A moulding machine's moving platen rides on two rails. At each rail end we need a solid stop in case the controlled travel fails at creep speed.

Measured up from the bed's top face:
- The platen's shoe has a flat end, 126 mm wide, from 90 to 150 mm.
- The guide block under the shoe ends in the same plane and reaches 88 mm. Its end is a cap with wipers.
- The bed top is a steel plate 49.5 mm thick and 180 mm wide, centred on the rail. It can be tapped. The stop stands directly behind the rail's end.

The two travel drives can push with 60 kN together, shared by two stops. Oil mist and dust. Four to a machine, 240 a year.

A block with one relieved face does this: S235 bar, sawn to 60 x 126 x 130 mm, milled and drilled. It is as wide as the shoe and overlaps its end by 40 mm.

Two M16 screws, 70 mm apart, pass through the full height into the bed. With 30 kN acting 110 mm up, the tipping moment is 3.3 kN·m. Two screws preloaded to about 70 kN each, 30 mm from the tipping edge, hold 4.2 kN·m. Friction alone holds only about 21 kN, so at the drives' peak the block can shift until the screws bear in their 17.5 mm holes.

A flat face would also meet the guide block's end. The cap there holds the ball returns; if it stands slightly proud of the shoe, it takes the push first, up to 30 kN even at creep speed, and breaks. So the block's face toward the rail is milled back by 3 mm from the foot up to 90 mm, and only the shoe strikes. This takes nothing from the 40 mm of contact, nor from the tipping edge, which lies at the back. The screws would fit either way round, so the fitter must turn the relief toward the rail at each end. Even then the stop is for creep speed only, a last resort and no buffer.

The part in CadQuery (millimetres):

```python
"""Platen stop."""

import cadquery as cq

CLEARANCE = {3: 3.4, 4: 4.5, 4.2: 4.8, 5: 5.5, 6: 6.6, 8: 9, 10: 11, 12: 13.5, 16: 17.5, 20: 22, 24: 26}
PLATEN_STOP = (60, 126, 130)
PLATEN_STOP_RELIEF = (3, 90)  # depth and height: it clears the guide block's end cap, so that only the shoe strikes
UP = (True, True, False)


def make_platen_stop():
    relief = (
        cq.Workplane("XY", origin=(PLATEN_STOP[0] / 2, 0, 0))
        .box(2 * PLATEN_STOP_RELIEF[0], PLATEN_STOP[1], PLATEN_STOP_RELIEF[1], centered=UP)
    )
    return (
        cq.Workplane("XY")
        .box(*PLATEN_STOP, centered=UP)
        .cut(relief)
        .faces(">Z")
        .workplane(origin=(0, 0, 0))
        .pushPoints([(0, -35), (0, 35)])
        .hole(CLEARANCE[16])
    )


result = make_platen_stop()
```
